A belt runs along the side of a robot's forearm to the wrist, and its bay needs a lid. Measure from the wrist's bend axis: y back along the forearm, z up, x out from the middle plane.

The rim is flat at x = 58. Outline arcs: 56 mm radius about the axis; 28 mm about (239, ±21); and between them, above and below, hollow 600 mm arcs about (100, ±649). Straight tangents join them. Threads are possible along the rim, and on the centre line between the two runs of the belt.

Pulleys turn at y = 0 (28 mm radius over the belt, up to x = 67) and at y = 122 (21 mm radius, up to x = 68). Stay inside x = 90. The seal is 3 mm sponge that wants to be 1.9 mm thick and pushes with 0.1 N per mm.

The place is wet with coolant and seen by everyone. 2,000 a year, removable for belt work.

At 323 mm by 112 mm this is a long, shallow lid. ABS, injection moulded in colour with a 2.5 mm wall, suits the number and needs no paint.

The crown is 76 mm from the middle plane. Ahead of a slanted crease the surface drops to a flat at 71.5 mm. Its inside is then at 69 mm, 2 mm above the front pulley. The rear pulley turns under the higher part and has over 5 mm.

Seven shoulder screws hold the rim, and an eighth goes down a well at y = 81, between the belt's two runs, to hold the middle of the long skin. All clamp a 3.1 mm ledge, and their 5 mm shoulders leave the sponge its 1.9 mm. The well's hole opens inside the rim's seal, so it needs a sponge washer of its own between ledge and casting: 4 mm bore, 12 mm across and 2.8 mm thick, squeezed by a third to the same 1.9 mm.

Inside, the well, the notches and the edge of the flat run into the skin with 1.5 mm radii, so that knocks don't start cracks in sharp corners. The gate's flat is on the rear end.

CAD program (build123d, mm):

```python
"""Forearm J5 cover. The wrist's bend axis lies at y = -340 here, so the brief's y is this y plus 340."""

import math
from collections import namedtuple
from functools import cache
from build123d import *

J2_HEIGHT, J2_AHEAD = 345, 50
FOREARM_LENGTH = 340
CENTRE = (0, 0)
J2 = (-J2_AHEAD, J2_HEIGHT)
J5 = (-FOREARM_LENGTH, 0)


def polar(r, angle, at=CENTRE):
    return at[0] + r * math.cos(math.radians(angle)), at[1] + r * math.sin(math.radians(angle))


DRAFT = math.tan(math.radians(2))
SKIN, LEDGE, COVE = 2.5, 3.1, 1.5  # a cover's wall, its ledge under a screw, and the radius inside a facet's edge
GATE_WIDE, GATE_PROUD = 4, 0.5  # the flat for a cover's edge gate, on a hidden wall and off the sealing face
SPONGE_SHUT = 1.9
COVER_HOLE = 4.8  # ISO 273 coarse, for the scatter of the mouldings' shrinkage
TURRET_RIM = 92
TURRET_SIDE = [(-80, 116, 6), (84, 116, 6), (42, 195, 50), -110, (*J2, 76), (-170, 235, -80)]
FOREARM_RIM = 58
FOREARM_SIDE = [(*J5, 56), (-240, -649, -600), (-101, -21, 28), (-101, 21, 28), (-240, 649, -600)]
FOREARM_CREASE, FOREARM_SLANT, FOREARM_FLAT = (-282, 0), 33, 71.5  # ahead of a slanted crease the cover is flat
FOREARM_WELL = (-259, 0)
Cover = namedtuple("Cover", "side rim height edge slides screws gate")
SHOULDER_COVER = Cover(TURRET_SIDE, TURRET_RIM, 23, 18, {0: (40, -8), 1: (-30, -8), 2: (-18, 0), 5: (36, -34)}, [(0, 0.5), (0, 1.7), (1, 0.5), (2, 0.7), (4, 0.02), (4, 0.46), (4, 0.9), (5, 1.1)],
                       ((0, TURRET_SIDE[0][1] - TURRET_SIDE[0][2]), 270))
SHOULDER_CREASE, SHOULDER_SLANT, SHOULDER_FALL = (-20, 172), 49, 6  # behind a slanted crease the cover falls away to its lower corner
SHOULDER_COVE = 20  # from this far behind the crease the facet meets the walls steeply, and is rounded into them inside
FOREARM_COVER = Cover(FOREARM_SIDE, FOREARM_RIM, 16, 20, {2: (-6, 0), 3: (-6, 0)}, [(0, 0.02), (0, 0.5), (0, 0.75), (1, 1.05), (2, 0.1), (3, 0.9), (3, 1.95)],
                      ((FOREARM_SIDE[2][0] + FOREARM_SIDE[2][2], 0), 0))
SCREW_INSET, NOTCH = 5, 6.8
UP = {"+X": (1, 0, 0), "-X": (-1, 0, 0), "+Y": (0, 1, 0), "-Y": (0, -1, 0), "+Z": (0, 0, 1), "-Z": (0, 0, -1)}


def spot(up, at, h):
    """The point h along `up`; `at` holds its two other coordinates, in the order x, y, z."""
    point = list(at[:2])
    point.insert("XYZ".index(up[1]), h if up[0] == "+" else -h)
    return Vector(*point)


def facing(up, at, h):
    return Plane(spot(up, at, h), x_dir=spot(up, (1, 0), 0), z_dir=UP[up]).location


def bridge(a, r, b):
    """The circle of radius r that all but touches the circles a and b."""
    to_a, to_b, span = abs(r - a[2]) + 0.1, abs(r - b[2]) + 0.1, math.dist(a[:2], b[:2])
    swing = math.copysign(math.acos((to_a ** 2 + span ** 2 - to_b ** 2) / (2 * to_a * span)), r)
    return *polar(to_a, math.degrees(math.atan2(b[1] - a[1], b[0] - a[0]) + swing), a), r


def arcs(items, inset=0.0, least=1.5):
    """The arcs (centre, radius, start, sweep) of an outline that runs round circles like a belt."""
    circles = [c if isinstance(c, tuple) else bridge(a, c, b) for a, c, b in zip(items[-1:] + items, items, items[1:] + items)]
    normals = [math.degrees(math.atan2(b[1] - a[1], b[0] - a[0]) - math.acos((a[2] - b[2]) / math.dist(a[:2], b[:2])))
               for a, b in zip(circles, circles[1:] + circles[:1])]
    found = []
    for (u, v, r), start, end in zip(circles, normals[-1:] + normals, normals):
        sweep = (end - start) % 360 if r > 0 else -((start - end) % 360)
        short = max(min(least, r) - r + inset, 0) if r > 0 else 0
        centre = polar(-short / math.cos(math.radians(sweep / 2)), start + sweep / 2, (u, v))
        found.append((centre, r - inset + short, start, sweep))
    return found


def outline(up, circles, h, inset=0.0):
    bends = [[spot(up, polar(r, start + sweep * f, centre), h) for f in (0, 0.5, 1)] for centre, r, start, sweep in arcs(circles, inset)]
    return Wire([edge for a, b in zip(bends, bends[1:] + bends[:1]) for edge in (Edge.make_three_point_arc(*a), Edge.make_line(a[2], b[0]))])


def drafted(up, circles, root, tip, inset=0.0):
    """An outline at `tip` that grows by the draft toward `root`."""
    return Solid.make_loft([outline(up, circles, root, inset - DRAFT * abs(tip - root)), outline(up, circles, tip, inset)], ruled=True)


def spun(profile, place=Location()):
    """A closed (r, z) profile revolved about z."""
    return place * Solid.revolve(Face(Wire.make_polygon([(r, 0, z) for r, z in profile])), 360, Axis.Z)


def rod(up, at, d, low, high):
    return facing(up, at, low) * Solid.make_cylinder(d / 2, high - low)


def boss(up, at, d, root, tip):
    """A round boss, d across at its tip, with draft."""
    return spun([(0, root), (d / 2 + DRAFT * abs(tip - root), root), (d / 2, tip), (0, tip)], facing(up, at, 0))


def cut(*solids):
    add(list(solids), mode=Mode.SUBTRACT)


def cover_screws(cover):
    """Place and outward direction of each screw round a cover's rim."""
    bends, found = arcs(cover.side, SCREW_INSET), []
    for k, part in cover.screws:
        (centre, r, start, sweep), (next_centre, next_r, *_) = bends[k], bends[(k + 1) % len(bends)]
        at = polar(r, angle := start + sweep * min(part, 1), centre)
        found.append((polar(max(part - 1, 0) * math.dist(at, polar(next_r, angle, next_centre)), angle + 90, at), angle))
    return found


def dome_levels(height, edge, wall):
    """Height, inset and part of the way for the sections of a rounded edge."""
    quarter = [polar(1, 90 * k / 7) for k in range(7)] + [polar(1, 86)]
    return [((height - wall) * s, wall + (edge - wall) * (1 - c) + 0.07 * (height - wall) * s, 1 - c) for c, s in quarter]


def dome(up, circles, base, height, edge, slides, wall=0.0):
    def slid(part):
        return [(c[0] + slides[k][0] * part, c[1] + slides[k][1] * part, c[2]) if k in slides else c for k, c in enumerate(circles)]
    return Solid.make_loft([outline(up, slid(part), base + h, inset) for h, inset, part in dome_levels(height, edge, wall)])


def notches(up, screws, base, wall=0.0):
    """Recesses for the screw heads, open toward the rim."""
    return [drafted(up, [(*at, NOTCH / 2 + wall), (*polar(8, angle, at), NOTCH / 2 + 1.5 + wall)], base + 30, base - 1 if wall else base + LEDGE)
            for at, angle in screws]


def facet(up, crease, slant, level, corners, radius=12):
    """Shaves a cover along a slanted crease. The corners are (height over `level`, distance from the crease); a hollow crease is rounded."""
    with BuildSketch(Plane(spot(up, crease, level), x_dir=UP[up], z_dir=spot(up, polar(1, slant), 0))) as section:
        Polygon(*corners, *[CENTRE] * bool(radius), align=None)
        if radius:
            fillet(section.vertices().sort_by_distance((0, 0, 0))[0], radius)
    extrude(section.sketch, amount=220, both=True, mode=Mode.SUBTRACT)


def coved(up, room, near):
    """A cover's room with a fillet between its curved walls and the facet that lies over the place `near`."""
    flat = room.faces().filter_by(GeomType.PLANE).sort_by_distance(spot(up, near, room.bounding_box().max.dot(Vector(UP[up]))))[0]
    return room.fillet(COVE, [edge for edge in flat.edges() if edge.geom_type != GeomType.LINE])


def gate_pad(up, base, at, angle):
    """Adds the gate's flat to the wall that looks toward `angle`."""
    with BuildSketch(Plane(spot(up, polar(GATE_PROUD, angle, at), base), x_dir=spot(up, polar(1, angle), 0), z_dir=UP[up])) as pad:
        Rectangle(2, GATE_WIDE, align=(Align.MAX, Align.CENTER))
    extrude(pad.sketch, amount=SKIN)


def cover_forms(cover, up):
    base, screws = cover.rim + SPONGE_SHUT, cover_screws(cover)
    forms = []
    for wall in (0, SKIN):
        with BuildPart() as form:
            add(dome(up, cover.side, base, cover.height, cover.edge, cover.slides, wall))
            if cover is FOREARM_COVER:
                facet(up, FOREARM_CREASE, FOREARM_SLANT, FOREARM_FLAT - wall, [(0, -160), (10, -160), (10, 32)])
                if wall:
                    add(coved(up, form.solid(), J5), mode=Mode.REPLACE)
                plain, well = form.part, boss(up, FOREARM_WELL, 17 + 1.6 * wall, base + 30, base - 1 if wall else base + LEDGE)
                cut(well)
            if cover is SHOULDER_COVER:
                fall = [polar(s, 90 + SHOULDER_FALL) for s in (-20, 140)]
                facet(up, SHOULDER_CREASE, SHOULDER_SLANT, base + cover.height - wall, [fall[0], (10, -20), (10, 140), fall[1]], 0)
                if wall:
                    start, middle = (polar(s * SHOULDER_COVE, SHOULDER_SLANT - 90, SHOULDER_CREASE) for s in (1, 3))
                    corner, crown = form.solid().split(Plane(spot(up, start, base), z_dir=spot(up, middle, 0) - spot(up, start, 0)), Keep.BOTH)
                    add(crown.fuse(coved(up, corner, middle)), mode=Mode.REPLACE)
            recesses = notches(up, screws, base, 0.8 * wall)
            cut(*recesses)
            if wall and cover is FOREARM_COVER:  # the well and the notches are rounded into the skin
                fillet([edge for edge in new_edges(plain, well, *recesses, combined=form.part) if edge.center().dot(Vector(UP[up])) > base + 1], COVE)
            if not wall:
                gate_pad(up, base, *cover.gate)
                cut(*[rod(up, at, COVER_HOLE, base - 1, base + LEDGE + 1) for at in cover_holes(cover)])
        forms.append(form.part)
    return forms


def cover_holes(cover):
    return [at for at, _ in cover_screws(cover)] + [FOREARM_WELL] * (cover is FOREARM_COVER)


def shell(outside, room):
    with BuildPart() as cover:
        add(outside)
        cut(room)
    return cover.part


@cache
def make_forearm_j5_cover():
    return shell(*cover_forms(FOREARM_COVER, "+X"))


result = make_forearm_j5_cover()
```
